Design the upper of two parallel links in a 300 kg loading arm. Its pins are 1,200 mm apart. Datum: the head pin, x along the link.

At each pin it holds a 44 mm hub, 144 mm long at the head and 132 mm at the elbow. Doublers of 3 mm, welded round the hubs, lead the load into the skirts: they lie outside the skirts at the head, and inside at the elbow, where they are slim enough to clear the lower link. The lower link's pins lie 200 mm vertically below, and both links swing from 50° below level to 55° above. The lower link is a box 120 mm wide. Its top is 113 mm below this link's pin line at the head and 92 mm at the elbow when level. Its own head hub, 44 mm across and 144 mm long, sticks out on both sides.

Load runs along the link: 44 kN pull, or 17 kN push with the load folded back. The elbow hub slides on its pin, so no twist arrives. Operators stand beside it: no finger may fit between the links. Daily washing; 60 a year.

A load along the link with no twist allows an open section, and an open one drains and can be hosed out. It is a hood of 2 mm 304, laser-cut and folded to a channel 130 mm wide.

The skirts reach down 112 mm at the head and 89 mm near the elbow. With level links that leaves a slot of about 1.5 to 4 mm above the lower link. When the links tilt they close up, and the hood passes over the 120 mm box with 3 mm a side.

The top lies 30 mm above the pin line. The smallest full section, about 730 mm², carries 44 kN at 60 MPa. The pin line lies above the section's centre, and the bending from that brings the top to just under 80 MPa, against a yield of 210.

A shallow round notch in each skirt clears the lower link's head hub at the bottom of the swing. Skirts this deep need a gooseneck punch for the second fold.

The part in build123d (millimetres):

```python
"""Upper link. A hood whose skirts overlap the lower link; it carries only pull and push along its length, and the closed lower link takes the twist. Its top stops short over the head's hub."""

import math
from build123d import *

def sin(degrees):
    return math.sin(math.radians(degrees))


def cos(degrees):
    return math.cos(math.radians(degrees))


HOOK_LOW = 820
HOOK_HIGH = 2680
OVERTRAVEL = 2  # the links are free this far past both ends of the lift, 3.4 mm of stroke, so the piston is always the stop
DROOP = 45  # parked, the links point this far below level
PIN_Z = 1450
PIN_SPACING = 200
LINK = 1200
WELD_GAP = 0.2
HUB_D = 44
UPPER_W, UPPER_T, UPPER_TOP, UPPER_END = 130, 2, 30, 30
SKIRT_ROOT, SKIRT_TIP, SKIRT_CUT = 112, 89, 65
DOUBLER = [(-29, 8), (-11, 26), (20, 26), (110, 12), (110, -20), (10, -38), (-29, -12)]  # round the head's hub; the hood's tail is cut back along it
SLEEVE_L = 99
SLEEVE_Z = 29.5
SWIVEL_GAP = 1
JOURNAL_L = SLEEVE_L + SWIVEL_GAP
SPIKE_Z = 37
ELBOW_Z = PIN_Z + PIN_SPACING / 2 - LINK * sin(DROOP)
SWIVEL_Z = SLEEVE_Z + JOURNAL_L
HOOK_PARKED = ELBOW_Z + SWIVEL_Z + SPIKE_Z
LIFT_LOW, LIFT_HIGH = (math.degrees(math.asin((h - HOOK_PARKED) / LINK - sin(DROOP))) for h in (HOOK_LOW, HOOK_HIGH))


def corner(sketch, point):
    return sketch.vertices().sort_by_distance((*point[:2], 0))[0]


def folded_section(plane, path, t, r):
    """The section of a sheet that is folded along path with inside radius r; the metal lies on the left."""
    ways = [(Vector(b) - Vector(a)).normalized() for a, b in zip(path, path[1:])]
    lefts = [Vector(-w.Y, w.X) for w in ways]
    far = [tuple(Vector(p) + (a + b) * (t / (1 + a.dot(b))))[:2] for p, a, b in zip(path, lefts[:1] + lefts, lefts + lefts[-1:])]
    with BuildSketch(plane) as section:
        Polygon(*path, *far[::-1], align=None)
        for k in range(1, len(path) - 1):
            outside, inside = (path[k], far[k]) if ways[k - 1].cross(ways[k]).Z > 0 else (far[k], path[k])
            fillet(corner(section, outside), r + t)
            fillet(corner(section, inside), r)
    return section.sketch


w, back, end = UPPER_W / 2, DOUBLER[1][0], LINK + UPPER_END
with BuildPart() as link:
    path = [(w, -SKIRT_ROOT - 1), (w, UPPER_TOP), (-w, UPPER_TOP), (-w, -SKIRT_ROOT - 1)]
    extrude(folded_section(Plane.YZ.offset(-UPPER_END), path, UPPER_T, UPPER_T), end + UPPER_END)
    with BuildSketch(Plane.XZ) as side:
        Polygon((-UPPER_END, -SKIRT_ROOT), (LINK - SKIRT_CUT, -SKIRT_TIP), (end, -12), (end, 2 * UPPER_TOP),
                (back, 2 * UPPER_TOP), (back, UPPER_TOP - 2 * UPPER_T), (-UPPER_END, DOUBLER[0][1]), align=None)
        fillet(side.vertices().sort_by(Axis.Y)[:3], 10)
        with Locations((0, 0), (LINK, 0)):
            Circle((HUB_D + WELD_GAP) / 2, mode=Mode.SUBTRACT)
        with Locations((-PIN_SPACING * sin(LIFT_LOW - OVERTRAVEL), -PIN_SPACING * cos(LIFT_LOW - OVERTRAVEL))):
            Circle((HUB_D + 1) / 2, mode=Mode.SUBTRACT)  # clears the lower link's head hub at the bottom of the lift
    extrude(amount=UPPER_W, both=True, mode=Mode.INTERSECT)

result = link.part
```
